- Carries current from a swinging fuse holder to the fixed lower terminal of an outdoor cutout. Two work side by side and share 100 A.
- Each is clamped on one side of a terminal lug 22.4 mm wide, by an M8 bolt.
- The holder's cheeks straddle the lug, with 28 mm between their inner faces. They turn through 124° about an axis 31.5 mm ahead of the bolt and 2 mm below it, and their ends there are rounded to an 11 mm radius, with one flat.
- Room between lug and cheek: 2.8 mm a side.
- Each leaf should press outward on its cheek with about 50 N.
- The holder is lifted out and hung back by stick, so the cheeks must slide over the leaves without catching.
- Keep current density below 3.5 A/mm². Greased, outdoors.
- 40,000 a year.

One strip has to be conductor and spring at once, which is why I use beryllium copper. It is stamped from hardened strip, so the bends have a 4 mm radius, five thicknesses, to avoid cracks.

Two leaves of 22 × 0.8 mm carry 100 / 35.2 = 2.8 A/mm². The width equals the diameter of the cheek's end.

From its flat root the leaf rises at 5° and touches the cheek within 0.3 mm of the turning axis. There the cheek turns on the leaf. It touches along a line across the width, so it hardly rubs near the axis, but 11 mm away it slides 11 × 2.16 = 24 mm in a full swing. The contact line therefore needs its grease.

The shape is the fitted one. Free, the leaf stands 4° further out, so the cheek pushes it in by 1.6 mm. Over a free length of 23 mm that gives 3 × 130,000 × 0.94 × 1.6 / 23³ = 48 N. The bending stress is about 470 MPa, too much for plain copper.

The last 7 mm turns inward at 30° as a lead-in for the cheeks. The bolt hole is 9 mm.

The part in FreeCAD (millimetres):

```python
"""Contact leaf."""

import math
import FreeCAD as App
import Part
from FreeCAD import Vector

LUG_W = 22.4
LEAF_T, LEAF_W, LEAF_HOLE, LEAF_ROOT, LEAF_R, LEAF_CORNERS = 0.8, 22, 9, (-10.5, 8.5), 4, (8, 5)
LEAF_SLOPE = 5
LEAD_IN = 30
LEAD_IN_L = 7
GAP = 28
LEAF_RISE = (GAP - LUG_W) / 2 - LEAF_T
LEAF_SPAN = (LEAF_RISE - (2 * LEAF_R + LEAF_T) * (1 - math.cos(math.radians(LEAF_SLOPE)))) / math.sin(math.radians(LEAF_SLOPE))
LEAF_BENDS = [(LEAF_SLOPE, LEAF_SPAN), (-LEAF_SLOPE - LEAD_IN, LEAD_IN_L)]


def direction(angle):
    """Unit vector in the XZ plane, at an angle in degrees from +x towards +z."""
    return Vector(math.cos(math.radians(angle)), 0, math.sin(math.radians(angle)))


def leaf_side(height):
    """Edges along the leaf, at a height above its underside, and their two end points."""
    start = Vector(LEAF_ROOT[0], -LEAF_W / 2, height)
    end = Vector(LEAF_ROOT[1], -LEAF_W / 2, height)
    edges = [Part.LineSegment(start, end).toShape()]
    angle = 0
    for turn, length in LEAF_BENDS:
        # signed radius: positive when the leaf bends up
        radius = math.copysign(LEAF_R + LEAF_T / 2, turn) + LEAF_T / 2 - height
        centre = end + direction(angle + 90) * radius
        middle = centre - direction(angle + turn / 2 + 90) * radius
        angle += turn
        bend_end = centre - direction(angle + 90) * radius
        edges.append(Part.Arc(end, middle, bend_end).toShape())
        end = bend_end + direction(angle) * length
        edges.append(Part.LineSegment(bend_end, end).toShape())
    return edges, start, end


def make_leaf():
    bottom, bottom_root, bottom_tip = leaf_side(0)
    top, top_root, top_tip = leaf_side(LEAF_T)
    tip = Part.LineSegment(bottom_tip, top_tip).toShape()
    root = Part.LineSegment(top_root, bottom_root).toShape()
    profile = Part.Wire(bottom + [tip] + top[::-1] + [root])
    leaf = Part.Face(profile).extrude(Vector(0, LEAF_W, 0))
    for end, radius in zip((slice(2), slice(-2, None)), LEAF_CORNERS):
        corners = [e for e in leaf.Edges if abs(e.Length - LEAF_T) < 1e-4]
        corners.sort(key=lambda e: e.CenterOfMass.x)
        leaf = leaf.makeFillet(radius, corners[end])
    return leaf.cut(Part.makeCylinder(LEAF_HOLE / 2, 3 * LEAF_T, Vector(0, 0, -LEAF_T)))


result = make_leaf()
Part.show(result)
```
